A toy robot's right hand, which holds a shield that a child pulls out and pushes back in. It turns at the wrist and stays where it is set.

Datum: middle of the grip; x outward, y toward the elbow, z forward along the grip, in mm.

- Shield's peg: Ø6, with a Ø8.2 collar that seats at z 10. Two barbs, Ø6.7 across, catch behind an edge at z −6.5; the tip ends at z −9.3.
- Forearm: end wall from y 10.5, 1.3 thick, with a Ø9 hole. A ring of 1.5 cord lies behind it, to be squeezed by a fifth.
- Two stop ribs inside, up to y 15.3 and from 6.35 off the wrist's axis, end at the plane x 0 on its inner side. The fist must turn ±40°.
- A screw boss begins at y 16.5.
- Shield: 10 g. 100,000 a year.

The peg must sit firmly yet leave by hand. Its socket is 0.08 mm tight from z 0 to 4 and opens by 0.6° toward both ends, so the grip is short and the cores draw. The socket ends at z −6.5 in a sharp edge for the barbs. A hollow cored from below gives them room to spring and keeps most of the hand's ABS walls between about 1 and 2.5 mm. The thumb is not even with them: from the hollow's roof at z 8.2 to its top at z 12.4 it is about 4 mm thick, so it will tend to sink and cools last. Before the mould is made, the core needs a step 2 mm high under the thumb, which leaves about 2 mm there.

The wrist is a Ø8.9 journal with a collar outside the forearm and a Ø12 flange inside. The flange leaves 1.2 mm for the 1.5 mm ring, which gives the friction. It is 2.6 mm thick and ends at y 15.5, clear of the screw boss.

A lug of 8.4 mm radius spans 100° on the outer side: (180 − 100)/2 leaves 40° to each rib. Its ends are flat, so they are squeezed and not bent.

The journal is bored out from its end, and grooves 0.6 mm deep mark the fingers. Both lie across the mould's pull, which runs along the grip, so each needs a slide.

The part in FreeCAD (millimetres):

```python
"""Right fist. It is drawn as the left one, with x outward, and mirrored at the end, so that x points inward in the result."""

import math
from itertools import combinations
import FreeCAD as App
import Part
from FreeCAD import Vector

WALL = 1.3
CORE = 0.6
SNUG = 0.08
FOREARM = 56.5
WRIST_TURN = 40
STUB_THICK = 2.6
RING_GAP = 1.14
FLANGE_AT = WALL + RING_GAP
STUB_R = 4.5
STUB_FLANGE = 6
WRIST_LUG = 8.4
GRIP_D = 6
GRIP_CATCH = -6.5
GRIP_SEAT = 10


def slope(degrees):
    return math.tan(math.radians(degrees))


def polygon(points):
    return Part.Face(Part.makePolygon([*points, points[0]]))


def hull(points):
    """The planes (normal, distance) of the convex hull of points."""
    planes = []
    for a, b, c in combinations(points, 3):
        normal = (b - a).cross(c - a)
        if normal.Length < 1e-7:
            continue
        normal.normalize()
        gaps = [normal.dot(p - a) for p in points]
        if min(gaps) < -1e-7 and max(gaps) > 1e-7:
            continue
        if max(gaps) > 1e-7:
            normal = normal * -1
        far = normal.dot(a)
        if not any((normal - n).Length < 1e-6 and abs(far - d) < 1e-5 for n, d in planes):
            planes.append((normal, far))
    return planes


def bounded(planes):
    """The convex solid behind planes (normal, distance)."""
    faces = []
    for normal, far in planes:
        x_dir = normal.cross(Vector(1, 0, 0) if abs(normal.x) < 0.7 else Vector(0, 1, 0))
        x_dir.normalize()
        y_dir = normal.cross(x_dir)
        corners = [normal * far + x_dir * u + y_dir * v for u, v in ((-900, -900), (900, -900), (900, 900), (-900, 900))]
        for other, limit in planes:
            gaps = [other.dot(p) - limit for p in corners]
            if not corners or max(gaps) <= 1e-6:
                continue
            kept = []
            for p, q, a, b in zip(corners, corners[1:] + corners[:1], gaps, gaps[1:] + gaps[:1]):
                if a <= 1e-6:
                    kept.append(p)
                if min(a, b) < -1e-6 and max(a, b) > 1e-6:
                    kept.append(p + (q - p) * (a / (a - b)))
            corners = kept
        if len(corners) > 2:
            faces.append(polygon(corners))
    skin = Part.Compound(faces)
    skin.sewShape()
    return Part.makeSolid(skin.Shells[0])


def facets(corners, inset=0.0, edge=0.8):
    """A faceted body over its corners, with edges rounded to the radius edge or, if it is inset, sharp."""
    low, high = ([pick(p[i] for p in corners) for i in range(3)] for pick in (min, max))
    span = [(a + edge, b - edge) for a, b in zip(low, high)]
    core = [Vector(*(a + (b - a) * (p[i] - low[i]) / (high[i] - low[i]) for i, (a, b) in enumerate(span))) for p in corners]
    planes = hull(core)
    if inset or not edge:
        return bounded([(n, far + edge - inset) for n, far in planes])
    rounded = bounded(planes).makeOffsetShape(edge, 1e-6, inter=True, join=0)
    return Part.makeSolid(rounded.Shells[0])


def inside(outline, by):
    """The outline drawn in by that much, whichever way it runs."""
    area = sum(a[0] * b[1] - a[1] * b[0] for a, b in zip(outline, [*outline[1:], outline[0]]))
    by = math.copysign(by, area)
    points = [Vector(x, y, 0) for x, y in outline]
    sides = []
    for a, b in zip(points, points[1:] + points[:1]):
        side = Vector(a.y - b.y, b.x - a.x, 0)
        side.normalize()
        sides.append(side)
    moved = [p + (a + b) * (by / (1 + a.dot(b))) for p, a, b in zip(points, sides[-1:] + sides[:-1], sides)]
    return [(p.x, p.y) for p in moved]


def barrel(profile, way):
    """A turned shape from (distance along its axis, radius) points."""
    out = Vector(0.6, 0.8, 0) if way.z else Vector(0, 0, -1)
    points = [(profile[0][0], 0), *profile, (profile[-1][0], 0)]
    return polygon([way * s + out * r for s, r in points]).revolve(Vector(0, 0, 0), way, 360)


def journal(radius, flange, face, root, thick):
    """The profile of a journal from its root on through a wall, and of the flange that begins behind the wall at face."""
    way = math.copysign(1, face - root)
    return [(root, radius), (face, radius), (face + way * 0.12, flange), (face + way * (thick - 0.16), flange), (face + way * thick, 1)]


def trapped(radius, flange, outer, way, thick):
    """A journal through a wall whose outer face lies at outer: its collar bears on that face, and its flange squeezes a ring behind the wall."""
    return [(outer - way * 1.5, radius + 1.3), (outer - way * 0.08, radius + 1.3), *journal(radius - 0.06, flange, outer + way * FLANGE_AT, outer - way * 0.03, thick)]


def wedge(middle, half):
    """All that lies within half degrees of the direction middle, about the y axis."""
    angles = [math.radians(middle + k * half) for k in (-1, 0, 1)]
    points = [Vector(0, -300, 0), *(Vector(40 * math.cos(a), -300, 40 * math.sin(a)) for a in angles)]
    return polygon(points).extrude(Vector(0, 600, 0))


def stop_sector(tip, face, way, thick, middle, half):
    """A wide lug on a flange. Its flat, radial ends meet the stop ribs, so that it is squeezed and not bent."""
    disc = barrel([(face + way * s, r) for s, r in ((0.13, tip - 3.5), (0.26, tip), (thick - 0.31, tip), (thick - 0.18, tip - 3.5))], Vector(0, 1, 0))
    return disc.common(wedge(middle, half - 0.3))


WRIST_END = -46
FIST = ((-11, 5, 0), (-7.5, 10, 0), (12.4, 10, 0), (13.6, -5, 0), (7.6, -10.5, 0), (-8.8, -10, 0), (-10.4, 4.5, 8), (-6, 9, 10), (6.5, 9, 10), (12, 9.6, 3.6), (13.3, -4.8, 3.4), (6, -8.6, 10), (-8, -8.6, 9),
        (-10.2, 4.5, -9), (-6.5, 9.2, -11), (11.4, 9.2, -11), (12.4, -4.5, -11), (7, -9.3, -11), (-7.8, -9, -11))
THUMB = ((4.4, -6, 8), (4.4, 8, 8), (11, -4, 4.6), (11, 8, 4.6), (5, -5, 11.6), (5, 7, 12.4), (8.2, -3, 11), (8.2, 7, 11.8))
FINGER_GAPS, KNUCKLES = (-5.5, -0.5, 4.5), -7.6
GRIP_WAIST = 2  # where the socket is tightest


def fist_hollow():
    """Cored from below."""
    mouth = [(-9.2, 4.2), (-6, 8), (10.4, 8), (11.3, -4.1), (6.6, -8.2), (-6.9, -8)]
    roof = [(min(x, 6.6), y, 8.2) for x, y in inside(mouth, 0.7)]
    return facets((*((*p, -12) for p in mouth), *((*p, 3.2) for p in inside(mouth, 0.27)), *roof), edge=0)


def wrist_core():
    """The side core in the fist's journal."""
    return barrel([(8.9, STUB_R - 1.7), (16, STUB_R - 1.7 + 7 * slope(1))], Vector(0, 1, 0))


def make_left_fist():
    wrist, r = FOREARM + WRIST_END, (GRIP_D - SNUG) / 2
    bore = [(z, r + (abs(z - GRIP_WAIST) - 2) * slope(CORE)) for z in (GRIP_CATCH - 1, GRIP_WAIST - 2, GRIP_WAIST + 2, GRIP_SEAT - 0.8)]

    fist = facets(FIST).fuse(facets(THUMB)).removeSplitter()
    stub = barrel(trapped(STUB_R, STUB_FLANGE, wrist, 1, STUB_THICK), Vector(0, 1, 0))
    lug = stop_sector(WRIST_LUG, wrist + FLANGE_AT, 1, STUB_THICK, 0, 90 - WRIST_TURN)
    fist = fist.fuse([stub, lug]).removeSplitter()

    form = facets(FIST, 0.6)
    gaps = [Part.makeBox(28, KNUCKLES + 14, 0.9, Vector(-14, -14, z - 0.45)).cut(form) for z in FINGER_GAPS]
    long = 10 - GRIP_CATCH
    socket = Part.makeCone(GRIP_D / 2 + 1.3, GRIP_D / 2 + 1.3 + long * slope(CORE), long, Vector(0, 0, GRIP_CATCH))
    fist = fist.cut([*gaps, fist_hollow().cut(socket), wrist_core()]).removeSplitter()
    return fist.cut(barrel([*bore, (GRIP_SEAT + 0.5, GRIP_D / 2 + 0.8)], Vector(0, 0, 1))).removeSplitter()


shape = make_left_fist()

result = shape.mirror(Vector(0, 0, 0), Vector(1, 0, 0))
Part.show(result)
```
